The left half of a waist belt has two jobs: it closes round the wearer, and it carries a battery. Measure s forward and back along it from a point on the side of the hip, and z from its lower line.

- Body form: flat for 24 mm each way, then curving in at 88 mm radius in front and 103 behind.
- The battery's back plate covers s -66 to 42 and z up to 99. With the battery it weighs 0.46 kg. Its two 4.2 mm posts come through at s -5, z 12 and 34, and its cable at s -18, z 26.
- Webbing 50 wide runs along the front, centred at z 30. The front end must slide past the opposite wing under the buckle.
- A removable cushion hangs on the inside.
- 600 a year.

The battery wants height and the belt wants a slim front, so the outline has two levels. Behind, from s -71 to 41, the wing is 103 mm high and backs nearly the whole plate, which can't tip over its top edge. In front it steps down through a 16 mm corner to 63 mm, enough for the 50 mm webbing with 5 mm below it and 8 above.

It is 227 mm long and cut flat from 3 mm fabric. That is firm enough to spread the battery's 4.5 N, yet it still takes the body's curve. The tip has 7 mm corners, so it slides past the other wing without catching.

Two 4.5 mm holes fit the posts closely, because they carry the weight. The cable gets a 16 mm hole, so it can turn inward without rubbing on an edge.

The model, in CadQuery:

```python
"""Belt wing left. Its front runs toward -x, so s measured forward is -s in the finished pattern; the wearer is toward +y."""

import math
import cadquery as cq


def sin(a):
    return math.sin(math.radians(a))


def cos(a):
    return math.cos(math.radians(a))


PACK_Y = -28
PACK_Z = 498.3
BACK_SCREWS = [(-7, -34), (-7, -12)]
WIRE_SLOT = (6, -20)
CLOTH = 3
BELT_LOW = 452
SIDE_Y = -16


def pattern(t, ahead, top, bottom, behind=None, holes=()):
    return dict(t=t, ahead=ahead, behind=behind or ahead, top=top, bottom=bottom, holes=list(holes))


def handed(p):
    """The same pattern, cut and formed for the other side."""
    back = lambda rows: [(-r[0], *r[1:]) for r in rows[::-1]]
    return pattern(p["t"], p["behind"], back(p["top"]), back(p["bottom"]), p["ahead"], back(p["holes"]))


WING_FLAT = 24
WING_R = 88
WING_ARC = 80
WING_BACK_R = 103
HOLSTER_HOLES = [(PACK_Y - x, PACK_Z + y, 4.5) for x, y in BACK_SCREWS] + [(PACK_Y - WIRE_SLOT[0], PACK_Z + WIRE_SLOT[1], 16)]
WING_AHEAD, WING_BEHIND, WING_BOTTOM = [WING_FLAT, (WING_R, WING_ARC), 12], [WING_FLAT, (WING_BACK_R, 24), 6], [(-71, 0), (155, 0, 7), (156, 9)]
WING_LEFT = handed(pattern(CLOTH, WING_AHEAD, [(-71, 93), (-70, 103, 8), (41, 103, 8), (44, 63, 16), (155, 63, 7), (156, 54)], WING_BOTTOM, WING_BEHIND,
                           [(y - SIDE_Y, z - BELT_LOW, d) for y, z, d in HOLSTER_HOLES]))


def run_length(run):
    return run[0] * math.radians(abs(run[1])) if isinstance(run, tuple) else run


def along(p, s, inward=0):
    """The point on a formed pattern at s, a distance inward of its middle."""
    way, left, place = math.copysign(1, s), abs(s), cq.Location()
    for run in [*p["ahead" if s >= 0 else "behind"], math.inf]:
        step = min(left, run_length(run))
        turn = math.degrees(step / run[0]) if isinstance(run, tuple) else 0
        if turn:
            side = math.copysign(1, run[1])
            end = cq.Vector(way * run[0] * sin(turn), side * run[0] * (1 - cos(turn)), 0)
            place = place * cq.Location(end, cq.Vector(0, 0, 1), way * side * turn)
        else:
            place = place * cq.Location(cq.Vector(way * step, 0, 0))
        left -= step
    return cq.Vector(*(place * cq.Location(cq.Vector(0, inward, 0))).toTuple()[0])


def corners(rows):
    """Each round corner of a pattern's edge: where it starts and ends, its centre and its radius (negative where it turns down)."""
    for a, b, c in zip(rows, rows[1:], rows[2:]):
        p, q = math.atan2(b[1] - a[1], b[0] - a[0]), math.atan2(c[1] - b[1], c[0] - b[0])
        r = math.copysign(b[2], q - p)
        leg = r * math.tan((q - p) / 2)
        start, end = (b[0] - leg * math.cos(p), b[1] - leg * math.sin(p)), (b[0] + leg * math.cos(q), b[1] + leg * math.sin(q))
        yield start, end, (start[0] - r * math.sin(p), start[1] + r * math.cos(p)), r


def height(rows, s):
    last = rows[0]
    for start, end, centre, r in [*corners(rows), (rows[-1], rows[-1], None, 0)]:
        if s <= start[0] + 1e-9:
            return last[1] + (start[1] - last[1]) * (s - last[0]) / (start[0] - last[0])
        if s <= end[0]:
            return centre[1] - math.copysign(math.sqrt(r * r - (s - centre[0]) ** 2), r)
        last = end


def joints_of(p):
    """The s of every place where a pattern's runs meet."""
    return sorted(way * sum(map(run_length, p[key][:k + 1])) for way, key in ((1, "ahead"), (-1, "behind")) for k in range(len(p[key]) - 1))


def wall_of(p, s0, s1, near, far):
    """The formed wall of a pattern from s0 to s1, uncut in height, between two distances inward of its middle."""
    stops = [s0, *(s for s in joints_of(p) if s0 < s < s1), s1]

    def trace(outline, stops, inward):
        for a, b in zip(stops, stops[1:]):
            u, m, v = (along(p, s, inward) for s in (a, (a + b) / 2, b))
            if ((u + v) * 0.5 - m).Length < 1e-6:
                outline = outline.lineTo(v.x, v.y)
            else:
                outline = outline.threePointArc((m.x, m.y), (v.x, v.y))
        return outline

    start, turn = along(p, s0, near), along(p, s1, far)
    outline = cq.Workplane("XY", origin=(0, 0, -200)).moveTo(start.x, start.y)
    outline = trace(outline, stops, near).lineTo(turn.x, turn.y)
    return trace(outline, stops[::-1], far).close().extrude(400)


p = WING_LEFT

s0, s1, half = p["top"][0][0], p["top"][-1][0], p["t"] / 2
marks = sorted([s0, s1, *(s for s in joints_of(p) if s0 < s < s1), *(c[k][0] for key in ("top", "bottom") for c in corners(p[key]) for k in (0, 1))])
marks = [s for s, before in zip(marks, [-math.inf, *marks]) if s - before > 1e-3]
rails = [("bottom", -2 * half), ("top", -2 * half), ("top", 2 * half), ("bottom", 2 * half)]
point = lambda s, key, inward: along(p, s, inward) + cq.Vector(0, 0, height(p[key], s))
faces = [cq.Face.makeFromWires(cq.Wire.makePolygon([point(s, *rail) for rail in rails], close=True)) for s in (s0, s1)]
for a, b in zip(marks, marks[1:]):
    stations = [a + (b - a) * (1 - cos(22.5 * k)) / 2 for k in range(9)]
    run = [0]
    for u, v in zip(stations, stations[1:]):
        run.append(run[-1] + math.hypot(v - u, *(height(p[key], v) - height(p[key], u) for key in ("top", "bottom"))))
    curves = [cq.Edge.makeSpline([point(s, *rail) for s in stations], parameters=run) for rail in rails]
    faces += [cq.Face.makeRuledSurface(u, v) for u, v in zip(curves, curves[1:] + curves[:1])]
blank = cq.Solid.makeSolid(cq.Shell.makeShell(faces)).fix()

wing = wall_of(p, s0 - 1, s1 + 1, -half, half).intersect(cq.Workplane(obj=blank))

# the holes all sit on the flat middle of the wing
for s, z, d in p["holes"]:
    wing = wing.cut(cq.Workplane("XZ").center(s, z).circle(d / 2).extrude(2 * half + 1, both=True))

result = wing
```
